- Holds a 10 kV porcelain bushing in the end cover of a flameproof transformer, and closes the gap round it against flame.
- Datum: the cover's outer face. The cover is 39 thick here, with a 74 hole, chamfered 1 at this face, and four M10 studs on a 123 circle that stand 25 out.
- Porcelain: 58 diameter, set in poured cement. From 12 inside the datum to 6 outside it has a waist of 52 with two flats. A shed of 84 begins 12 outside.
- Flame path along the hole: at least 25 long, with a gap of at most 0.5.
- Loads: 10 bar from inside, and 15.5 N m when the terminal nut is tightened.
- The stem through the porcelain carries 36.4 A.
- The nearest bushing is 177 away, centre to centre.
- Needed: 600 a year.

Two things must not get past this ring: flame along the hole, and the porcelain itself under 10 bar.

It is turned from mild steel S235 and zinc plated. A magnetic ring round a single stem warms little at 36.4 A, so stainless isn't needed.

The spigot is 73.8 in diameter and 36 long. After the chamfers 34 mm of flame path remain, with 0.2 mm of gap on the diameter.

Inside, a 66 recess steps down to a 62 bore at the flange. The cement bears on this step: 10 bar on the recess is 3.4 kN, or about 9 MPa. Two broached keyways, 8 wide and 2.5 deep in the bore, stop the cement from turning with the terminal nut.

The flange is 146 in diameter and 12 thick. With a lock washer and nut it takes up 22.6 mm of the 25 mm studs, and it stays 31 mm from the next collar.

CAD program (CadQuery, mm):

```python
"""HV collar."""

import cadquery as cq

COVER_T = 36
HV_HOLE, HV_CIRCLE = 74, 123  # tank hole for 12 to 36 kV and 250 A, four M10 studs
COLLAR_D, COLLAR_T, COLLAR_BORE, COLLAR_RECESS = 146, 12, 62, 66
COLLAR_KEY_SPAN, CEMENT_KEY_W = 67, 8
FLAME_GAP = 0.2  # on the diameter of a spigot
CLEAR = {4: 4.5, 6: 6.6, 8: 9, 10: 11, 12: 13.5, 16: 17.5, 20: 21}
CHAMFER = 1

# The step in the bore takes an explosion's thrust from the cement, and the keyways the torque of the terminal nuts
spigot, bore, recess = (HV_HOLE - FLAME_GAP) / 2, COLLAR_BORE / 2, COLLAR_RECESS / 2
result = (
    cq.Workplane("XZ")
    .polyline([(recess, -COVER_T), (spigot - CHAMFER, -COVER_T), (spigot, CHAMFER - COVER_T), (spigot, 0), (COLLAR_D / 2, 0), (COLLAR_D / 2, COLLAR_T),
               (bore, COLLAR_T), (bore, 0), (recess, 0)])
    .close()
    .revolve(360, (0, 0), (0, 1))
    .cut(cq.Workplane("XY").box(COLLAR_KEY_SPAN, CEMENT_KEY_W, 2 * COVER_T))
    .faces(">Z")
    .workplane(origin=(0, 0, 0))
    .polarArray(HV_CIRCLE / 2, 45, 360, 4)
    .hole(CLEAR[10])
)
```
